Drives a rubber belt in a toy vehicle from a gear train beside it. Sizes in mm, w measured from the belt's middle plane.

1. Belt: inner teeth 2 high and 16 wide at a fitted pitch of 8.14, each with a guide lug 5 high, at most 4.5 wide across the belt and 4.2 long; belt 2 thick.
2. Belt wrap: the neutral line should run about 26 from the axis.
3. Gear: nylon, 32 teeth, module 0.8, no profile shift, 23.7 away, at w -18.8 to -14.2.
4. Shaft: fixed steel pin, Ø4, between end faces at w -19.2 and 13.8; the latter is the end of a boss Ø8.
5. Duty: 1,430 rpm, 0.05 N m, peaks of 0.15 N m, greased once, some dust.
6. Quantity: 100,000 a year.

Twenty pockets at 8.14 mm put the belt's neutral line at 20 x 8.14 / 2π = 25.9 mm, so the rim's radius is 24.9. The pockets are 2.3 mm deep for teeth of 2. A groove 5.8 mm wide divides them and guides the lugs. It is 5.7 mm deep, so the lugs never touch its floor.

The centre distance leaves room for 27 teeth. I mould gear and rim as one piece, so 0.15 N m needs no key or press fit between them.

Acetal suits both jobs: it runs on the bare steel pin at 0.3 m/s and wears well against a nylon gear. The bore is 4.2 mm at its narrowest, at w -2.7, and opens to 4.5 mm at both ends for draft.

The groove can't be drawn along the axis, so the mould has two slides. Hub ends at w -18.9 and 13.5 leave 0.6 mm of end float. The gate sits on a rib beside the hub, since its stub on a thrust face would use up that float.

The part in CadQuery (millimetres):

```python
"""Sprocket."""

import math
import cadquery as cq

REAR_R = 33
SIDES = -1, 1
WALL = 1.5
BOSS_DRAFT = 0.6
RUNNING = 0.2
REAR_PIN = (4, 45)
THIRDS = 0, 120, 240
BELT_T = 2
CLEAT_H = 7
TOOTH_H = 2
LUG_H = 5
REAR_IN = REAR_R - CLEAT_H - BELT_T
REAR_FIT = REAR_IN + 0.9
WHEEL_W, WHEEL_HUB_W = 8.5, 13.5    # half width of the rim; place of the hub's end away from the gear
GROOVE_W, GROOVE_FLOOR_W = 2.9, 1.9
GROOVE_DEPTH = LUG_H + 0.7          # from the inside of the belt
REAR_GROOVE = REAR_FIT - GROOVE_DEPTH
POCKETS = 20
POCKET_DEPTH = TOOTH_H + 0.3
WHEEL_GATE_R, GATE_RIB_TOP = 5.8, WHEEL_HUB_W - 0.1             # the gate sits on a rib, outside the boss that the hub's end runs against
POD_MODULE = 0.8
SPROCKET_TEETH = 27
POD_GEAR_W = (-18.6, -13.6)


def sin(angle):
    return math.sin(math.radians(angle))


def cos(angle):
    return math.cos(math.radians(angle))


def tan(angle):
    return math.tan(math.radians(angle))


def polar(radius, angle):
    return radius * cos(angle), radius * sin(angle)


def flip(points):
    return [(x, -y) for x, y in reversed(points)]


def both(half):
    """The outline of which half is the side above the x axis."""
    return [*half, *flip(half)]


def box(x0, x1, y0, y1):
    return [(x0, y0), (x1, y0), (x1, y1), (x0, y1)]


def turn(points, angle):
    return [(x * cos(angle) - y * sin(angle), x * sin(angle) + y * cos(angle)) for x, y in points]


def inset(points, distance):
    """The outline with each side moved inward."""
    corners = [cq.Vector(x, y, 0) for x, y in points]
    sides = list(zip(corners, corners[1:] + corners[:1]))
    hand = math.copysign(1, sum(a.cross(b).z for a, b in sides))
    normals = [cq.Vector(0, 0, hand).cross(b - a).normalized() for a, b in sides]
    moved = [p + (m + n) * (distance / (1 + m.dot(n))) for p, m, n in zip(corners, normals[-1:] + normals, normals)]
    return [(p.x, p.y) for p in moved]


def pad(points, z0, z1, slope):
    """A drafted pad or pocket that has the outline at z0 and narrows toward z1."""
    return (
        cq.Workplane("XY", origin=(0, 0, z0))
        .polyline(points).close()
        .workplane(offset=z1 - z0)
        .polyline(inset(points, abs(z1 - z0) * tan(slope))).close()
        .loft(ruled=True)
    )


def gear_outline(plane, module, teeth, phase=0.0):
    """Involute teeth of 20 degrees; phase is in pitches, and 0 puts a tooth on the x axis."""
    pitch = module * teeth / 2
    base, root, tip = pitch * cos(20), pitch - 1.25 * module, pitch + module
    involute = lambda r: math.degrees(math.sqrt((r / base) ** 2 - 1) - math.acos(base / r))
    half = math.degrees((module * math.pi / 2 - 0.02) / (2 * pitch)) + involute(pitch)
    flank = [(r, half - involute(r)) for r in (base + (tip - base) * f for f in (0, 0.15, 0.4, 0.7, 1))]
    step = 360 / teeth
    outline = plane.moveTo(*polar(root, phase * step - flank[0][1]))
    for middle in ((k + phase) * step for k in range(teeth)):
        rise, fall = ([polar(r, middle + way * a) for r, a in flank] for way in (-1, 1))
        outline = (
            outline.lineTo(*rise[0])
            .spline(rise[1:], includeCurrent=True)
            .lineTo(*fall[-1])
            .spline(fall[-2::-1], includeCurrent=True)
            .lineTo(*polar(root, middle + flank[0][1]))
            .lineTo(*polar(root, middle + step - flank[0][1]))
        )
    return outline.close()


def grooved_rim(outer, inner, floor, land):
    """Half the section of a rim with a guide groove, from the web outward; land: how deep the groove's flanks are square."""
    flank = [(outer, GROOVE_W), (outer - land, GROOVE_W), (floor, GROOVE_FLOOR_W)]
    return [(floor - WALL, WALL / 2), (floor - WALL + 0.1, GROOVE_FLOOR_W + WALL), (inner - 0.1, GROOVE_W + 1.4), (inner, WHEEL_W), (outer - 0.1, WHEEL_W), *flank]


def gate_rib(foot):
    """The rib beside a hub that takes the gate, so that its stub stands clear of the thrust face."""
    return pad(box(3.3, WHEEL_GATE_R + 0.9, -WALL / 2, WALL / 2), GATE_RIB_TOP, foot, -BOSS_DRAFT)


rim = grooved_rim(REAR_FIT, REAR_FIT - POCKET_DEPTH - 1.1, REAR_GROOVE, POCKET_DEPTH + 0.3)
(low, high), bore = POD_GEAR_W, (REAR_PIN[0] + RUNNING) / 2
hub = [(11.9, -WALL / 2), (11.75, high), (9, high), (9, low), (3.9, low), (3.8, low - 0.3), (bore + 0.15, low - 0.3), (bore, -2.7), (bore + 0.15, WHEEL_HUB_W), (3.6, WHEEL_HUB_W),
       (3.9, low + WALL), (8.2, low + WALL), (8.3, high + WALL), (10.3, high + WALL), (10.45, WALL / 2)]
pocket = both([(REAR_FIT - POCKET_DEPTH, 1.4), (REAR_FIT + 0.5, 2)])

sprocket = cq.Workplane("XZ").polyline(both(rim) + hub).close().revolve(360, (0, 0, 0), (0, 1, 0))

gear_plane = cq.Workplane("XY", origin=(0, 0, low))
gear = gear_outline(gear_plane, POD_MODULE, SPROCKET_TEETH, phase=0.5).moveTo(0, 0).circle(8.7).extrude(high - low)
sprocket = sprocket.union(gear)

around = cq.Workplane("XY", origin=(0, 0, low)).circle(12).circle(8.6).extrude(high + 1 - low)
for a in THIRDS:
    sprocket = sprocket.union(pad(turn(box(3.3, 11, -0.65, 0.65), a), low + 1, -1, BOSS_DRAFT).cut(around))

pockets = [
    pad(turn(pocket, 360 * k / POCKETS), s * (WHEEL_W + 0.2), s * (GROOVE_W - 0.2), BOSS_DRAFT).val()
    for k in range(POCKETS) for s in SIDES
]
sprocket = sprocket.cut(cq.Workplane(obj=cq.Compound.makeCompound(pockets)))
sprocket = sprocket.union(gate_rib(low + 1))

result = sprocket
```
